- Carries the pan support on the strain-gauge beam of a balance that reads 0.01 g beneath a heater.
- Datum: its axis, at the seat on the beam (z 0).
- Beam: a step, 2 mm high, stands 4.1 mm behind the axis and sets the angle. A 4.5 mm hole runs down the axis through 20 mm of metal.
- Support: its hub rests at z 44. The stem below is 4.92 across and 10 long, with a 2 mm cross pin centred 2.2 below the hub and reaching 4.8 rearward. It lifts out by hand and must seat at one angle only.
- The post passes a fixed 14 mm hole and must never touch it.
- The top may be 100 K hotter than the foot. Little heat may reach the gauges, and static must drain to the earthed beam.
- Worst push: 10 N on the pan's rim, at z 58.
- Yearly need: 3,000.

Heat decides the material. A 10 mm PEEK rod, 44 long with 100 K along it, passes 0.9 W/mK × 78.5 mm² × 100 K / 44 mm = 0.16 W. Stainless steel would pass nearly 3 W into the gauges. A carbon-filled grade also leads static away.

It is turned from rod. At 10 mm across it clears the fixed hole by 2 mm all round. A 10 N sideways push on the pan's rim bends the foot with 10 × 58 = 580 N·mm, about 7 MPa, which is little for PEEK.

An M4 thread in the foot takes a screw through the beam. A flat, 4 mm from the axis, lies 0.1 mm from the beam's step and stops the post turning.

The upper bore is 3 mm deeper than the stem, and the keyway ends 0.8 mm below the cross pin, so the hub always rests on the end face. The keyway opens to the rear only, which allows one angle. Flat and keyway are milled in one set-up, to lie in line.

CAD program (OpenSCAD, mm):

```openscad
// Post. Of PEEK, so that the pan's heat doesn't reach the gauges.

$fn = 96;
eps = 0.01;

STEM_D = 5;
STEM_LONG = 10;
POST_TOP = 105;
KEYWAY = [2.5, 4];
KEYWAY_LEAD = 0.8;
MOUNT_Z = 26;
PLATE_T = 12;
PLATE_Z = MOUNT_Z + PLATE_T;
BEAM_H = 22;
FOOT_H = 3;
BEAM_Z = PLATE_Z + FOOT_H;
POST_D = 10;
POST_FLAT = 4;
POST_STEP = 2;
FLAT_LONG = 2.5;
POST_Z = BEAM_Z + BEAM_H - POST_STEP;

TAP_DEEP = 11;
DRILL_DEEP = 14;
POST_HIGH = POST_TOP - POST_Z;
POST_BORE = STEM_LONG + 3;

width = KEYWAY[0];
deep = KEYWAY[1];

module block(x, y, z) {
    translate([x[0], y[0], z[0]])
        cube([x[1] - x[0], y[1] - y[0], z[1] - z[0]]);
}

module keyway_profile() {
    hull()
        for (s = [-1, 1])
            translate([0, s * (deep - width / 2)])
                circle(d = width);
    rotate(45)
        square((width / 2 + KEYWAY_LEAD) * sqrt(2), center = true);
}

// The grade is a carbon-filled one, which leads the pan's static charge to the earthed beam
difference() {
    cylinder(d = POST_D, h = POST_HIGH);

    translate([0, 0, -eps]) {
        cylinder(r = 2, h = TAP_DEEP + eps);  // M4
        cylinder(r = 1.65, h = DRILL_DEEP + eps);
    }

    translate([0, 0, POST_HIGH - POST_BORE])
        cylinder(d = STEM_D, h = POST_BORE + eps);
    translate([0, 0, POST_HIGH - 0.5])
        cylinder(r1 = STEM_D / 2, r2 = STEM_D / 2 + 0.5 + eps, h = 0.5 + eps);

    translate([0, POST_D, POST_HIGH])
        rotate([90, 0, 0])
            linear_extrude(POST_D)
                keyway_profile();

    block([-POST_D, POST_D], [POST_FLAT, POST_D], [-eps, FLAT_LONG]);
}
```
